Twenty housings a year are needed for the twisting joints of robot arms, each holding a 42 mm vane unit, 38 mm long with a 26 x 2 mm pilot and four M3 threads on a 35 mm circle, and in front of it a 15 mm stack of bearings of 26 mm outside diameter that carries the limb below. With z = 0 at the lower face, the housing hangs from a 43.94 mm spigot that reaches from z = 65 down to 57 and has M3 threads at z = 61 on three sides, left, right and front. The vane unit's tail, 16 mm across and 7 mm long beyond the 38 mm, stands in a 17 mm wide slot in the spigot, which is open to the back; hoses leave there, where a loom clip also needs an M3 thread at z = 48. It passes 3.1 N·m of torque and about 5 N·m of bending, and a slim arm allows 55 mm across.

Everything here is concentric, so the cup is turned from 6061 bar, 52 mm outside and 65 mm long. The 44 mm bore for the vane unit and the 26.02 mm seat for bearings and pilot both open upward. They can be bored in one chucking, which keeps shaft and bearings in line.

The lower end is 18.5 mm thick: a 1.5 mm lip that holds the outer rings, 15 mm of bearings and 2 mm of pilot. Four counterbored holes take M3 screws up into the vane unit, which holds the stack between its pilot and the lip. The extra 0.02 mm in the seat is for retaining compound, since a press fit would jam rings so thin.

The wall above is 4 mm. Three radial M3 screws hold it to the spigot, and at a 22 mm radius each carries about 47 N from the torque. A notch 17 mm wide, from z = 54 to the rim, lets the hoses out. The clip's thread uses the full wall.

The model, in build123d:

```python
"""Twist cup."""

import math
from collections import namedtuple
from build123d import *

X, Y, Z = Vector(1, 0, 0), Vector(0, 1, 0), Vector(0, 0, 1)
SEAT_PLAY = 0.02  # gap for retaining compound round a bearing; a press would jam rings so thin
CLEAR = {2: 2.4, 2.5: 2.9, 3: 3.4, 4: 4.5, 5: 5.5, 6: 6.6, 8: 9, 10: 11}
COUNTERBORE = {2: 4.4, 3: 6.5, 4: 8, 5: 10, 6: 11, 8: 15}
LEAD_IN = 0.3


def at(point, way=Z, across=None):
    """A place on a face: its z looks out of the material along way, its x along across."""
    way = Vector(way).normalized()
    across = across or (Y if abs(way.X) > 0.9 else X)
    return Plane(point, x_dir=across - way * across.dot(way), z_dir=way).location


def ring_of(count, circle, z=0, start=0):
    """Points spaced evenly on a circle of that diameter."""
    turns = [math.radians(start + 360 * k / count) for k in range(count)]
    return [(circle / 2 * math.cos(t), circle / 2 * math.sin(t), z) for t in turns]


def outline(points, radius=0):
    """A face through corners (u, v) or (u, v, radius)."""
    corners, edges, ends = [Vector(p[0], p[1]) for p in points], [], []
    for k, corner in enumerate(corners):
        r = points[k][2] if len(points[k]) > 2 else radius
        back, on = (corners[k - 1] - corner).normalized(), (corners[(k + 1) % len(corners)] - corner).normalized()
        half = math.acos(max(-1, min(1, back.dot(on)))) / 2
        run = r / math.tan(half)
        ends.append((corner + back * run, corner + on * run))
        if run > 1e-6:
            edges.append(Edge.make_three_point_arc(ends[k][0], corner + (back + on).normalized() * (r / math.sin(half) - r), ends[k][1]))
    edges += [Edge.make_line(a[1], b[0]) for a, b in zip(ends, ends[1:] + ends[:1]) if (a[1] - b[0]).length > 1e-6]
    return Face(Wire(edges))


def box(x, y, z):
    """A block between the limits x, y and z."""
    return Solid.make_box(abs(x[1] - x[0]), abs(y[1] - y[0]), abs(z[1] - z[0]), Plane((min(x), min(y), min(z))))


def turned(points, place=Location()):
    """A profile of (radius, z) turned about the z of a place."""
    return place * Solid.revolve(Plane.XZ * outline(points), 360, Axis.Z)


def rod(place, d, start, end):
    """A cylinder along the z of a place."""
    return place * Pos(0, 0, min(start, end)) * Solid.make_cylinder(d / 2, abs(end - start))


def cut(*shapes):
    add(shapes, mode=Mode.SUBTRACT)


def holes(places, d, depth):
    cut(*[rod(place, d, -depth, 0) for place in places])


def counterbores(places, m, depth, sink):
    """Clearance holes for screws of size m, whose heads lie sink below the face."""
    r, head = CLEAR[m] / 2, COUNTERBORE[m] / 2
    cut(*[turned([(0, 0), (head, 0), (head, -sink), (r, -sink), (r, -depth), (0, -depth)], place) for place in places])


def seats(places, d, depth, lead=LEAD_IN):
    """Bores with a lead-in."""
    r = d / 2
    cut(*[turned([(0, 0), (r + lead, 0), (r, -lead), (r, -depth), (0, -depth)], place) for place in places])


Vane = namedtuple("Vane", "d length chamber vanes travel shaft flats reach pilot circle bolt")
VANES = {
    "Waist": Vane(62, 46, 54, 2, 74, 12, 8, 11, 24, 46, 3),
    "Swing": Vane(72, 55, 65, 1, 154, 12, 0, 12, 41, 52, 4),
    "Lift": Vane(62, 52, 54, 2, 82, 12, 0, 12, 0, 0, 0),
    "Twist": Vane(42, 38, 31.5, 2, 114, 9, 6, 9, 26, 35, 3),
    "Forearm": Vane(42, 38, 31.5, 1, 164, 9, 6, 9, 26, 35, 3),
}
VANE_PILOT = 2


def vane_bolts(kind, z=0):
    return ring_of(4, VANES[kind].circle, z, 45)


Journal = namedtuple("Journal", "bore outside width stack shoulder lip")
JOURNALS = {
    "Twist": Journal(17, 26, 5, 15, 19.6, 23),  # two 6803 with spacers between them
    "Swing": Journal(25, 41, 8, 8, 29, 37),  # a crossed roller ring
}
LIP = 1.5


def wall_depth(kind):
    return LIP + JOURNALS[kind].stack + VANE_PILOT


def vane_seat(place, kind):
    """In a wall whose outer face is at place: the bore for bearings and pilot, which opens to the back, and the holes for the vane unit's screws."""
    j, bolt, depth = JOURNALS[kind], VANES[kind].bolt, wall_depth(kind)
    seats([place * at((0, 0, -depth), -Z)], j.outside + SEAT_PLAY, depth - LIP)
    holes([place], j.lip, depth)
    counterbores([place * Pos(p) for p in vane_bolts(kind)], bolt, depth, bolt + 0.5)


CUP_D = 52
CUP_BORE = 44
CUP_H = 65
CUP_PILOT = 8
CUP_WALL = wall_depth("Twist")
CUP_BOLTS = [at(way * CUP_D / 2 + Z * (CUP_H - CUP_PILOT / 2), way) for way in (X, -Y, -X)]
HOSE_WAY, HOSE_WAY_Z = 17, 54  # the notch in the cup's back and the slot in its spigot, for the vane unit's tail and hoses
CLIP_POST = at((0, CUP_D / 2, 48), Y)


def twist_cup_blank():
    r, bore = CUP_D / 2, CUP_BORE / 2
    with BuildPart() as cup:
        add(turned([(0, 0), (r - 1, 0), (r, 1), (r, CUP_H), (bore + LEAD_IN, CUP_H), (bore, CUP_H - LEAD_IN), (bore, CUP_WALL), (0, CUP_WALL)]))
        vane_seat(at((0, 0, 0), -Z), "Twist")
    return cup.part


with BuildPart() as cup:
    add(twist_cup_blank())
    cut(box((-HOSE_WAY / 2, HOSE_WAY / 2), (0, CUP_D), (HOSE_WAY_Z, CUP_H)))
    holes(CUP_BOLTS, CLEAR[3], 5)
    holes([CLIP_POST], 3, 5)

result = cup.part
```
